Four M5 cap screws, 45 and 85 mm either side of the middle on one level line, clamp a drone's front leg beam to a 6 mm birch plywood frame, and their 8.5 mm heads would sink into the wood when tightened to 2 kN each. Something must spread that load on the frame's rear face. The clear wood there reaches 21 mm below the screws' line, 18 mm above it and 117 mm to either side, it is dry inside the fuselage, and one is needed per aircraft, 12 a year.

Under a bare head 2 kN rests on about 33 mm², or 61 MPa, several times what birch plywood bears across its grain. One common strip under all four heads replaces loose washers.

I make it 190 × 16 × 3 mm. If each head's load spreads over only a 16 mm square, the pressure drops to about 9 MPa. The strip ends 10 mm beyond the outer screws and stays well inside the clear wood.

Aluminium 6061-T6 sheet is light, and strong enough under the heads. The strip is laser-cut with its four 5.5 mm clearance holes and deburred. Corners of 4 mm radius keep it from digging into the frame. In a dry place it needs no finish.

The model, in CadQuery:

```python
"""Backing strip."""

import cadquery as cq

CLEAR = {3: 3.4, 4: 4.5, 5: 5.5, 6: 6.6, 8: 8.5}
BEAM_SCREWS = (-85, -45, 45, 85)
STRIP_L, STRIP_W, STRIP_T = 190, 16, 3  # spreads the beam's screws over the plywood

result = (
    cq.Workplane("XY")
    .box(STRIP_L, STRIP_W, STRIP_T)
    .edges("|Z")
    .fillet(4)
    .faces(">Z")
    .workplane(origin=(0, 0, 0))
    .pushPoints([(x, 0) for x in BEAM_SCREWS])
    .hole(CLEAR[5])
)
```
